Users want to lock a stage's carriage by hand with one screw, without shifting it along its travel. This part connects the fixed base to the carriage at the stage's side.

Datum: the bottom edge of the base's side, at mid-length. The base has M3 threads at height 3.1 mm, at the middle and 15.2 mm to each side, and its side ends at height 5.8. The carriage has an M3 thread at its middle, at height 15.5. That thread moves with the carriage, at most 7.1 mm either way from the middle. The carriage's side lies 0.1 mm further in than the base's. All screws are M3 button heads, 5.7 mm across.

When the lock screw is loose, the carriage must run free; when tight, it must hold by friction. The stage is 61 mm long and 20.6 mm high, and the part must not stand out above or below it. 900 a year.

One flat spring does the job: it is stiff along the travel and gives sideways. I cut it by laser from 0.8 mm stainless spring steel 301 and tumble the edges.

Three 3.4 mm holes fix it to the base. The lock screw passes through a slot 19.2 x 3.4 mm at height 15.5, which lets the screw travel 8.1 mm either way, 1 mm more than the carriage does.

With the screw loose, the 0.1 mm step keeps the plate off the carriage. Tightening bends it across that gap and lays it flat on the carriage under the screw's head, so it can't tilt there. From the base's top edge to the head's rim is 9.7 - 2.85 = 6.85 mm, and over that length this takes up to 3 x 193,000 x 0.8 x 0.1 / 6.85², or about 990 MPa. That is about the yield strength of full-hard 301, 965 MPa, so there is no margin and the first tightening may leave a slight set. The surface strains by 990 / 193,000, or 0.51%; at its yield strength the steel is strained by 0.7%, of which 0.2% stays. The set is thus less than 0.2 / 0.7 of the gap, or 0.03 mm, and the loosened plate still clears the carriage.

The outline, 39.4 x 20.2 mm with 3.2 mm corners, runs from height 0.2 to 20.4 and stays within the stage.

The part in build123d (millimetres):

```python
"""Locking plate, lying flat: the origin is the datum, y is the height and z points away from the base."""

from build123d import *

CLEAR = {2: 2.2, 2.5: 2.9, 3: 3.4, 6: 6.6}
SIDE_PITCH = 15.2
SIDE_X = (-SIDE_PITCH, 0, SIDE_PITCH)
BASE_SIDE_Z = 3.1
CAR_SIDE_Z = 15.5
LOCK_L, LOCK_H, LOCK_T, LOCK_R, LOCK_LOW = 39.4, 20.2, 0.8, 3.2, 0.2
LOCK_SLOT, LOCK_SLOT_W = 19.2, 3.4

with BuildPart() as plate:
    with BuildSketch():
        with Locations((0, LOCK_LOW + LOCK_H / 2)):
            RectangleRounded(LOCK_L, LOCK_H, LOCK_R)
        with Locations(*[(x, BASE_SIDE_Z) for x in SIDE_X]):
            Circle(CLEAR[3] / 2, mode=Mode.SUBTRACT)
        with Locations((0, CAR_SIDE_Z)):
            SlotOverall(LOCK_SLOT, LOCK_SLOT_W, mode=Mode.SUBTRACT)
    extrude(amount=LOCK_T)

result = plate.part
```
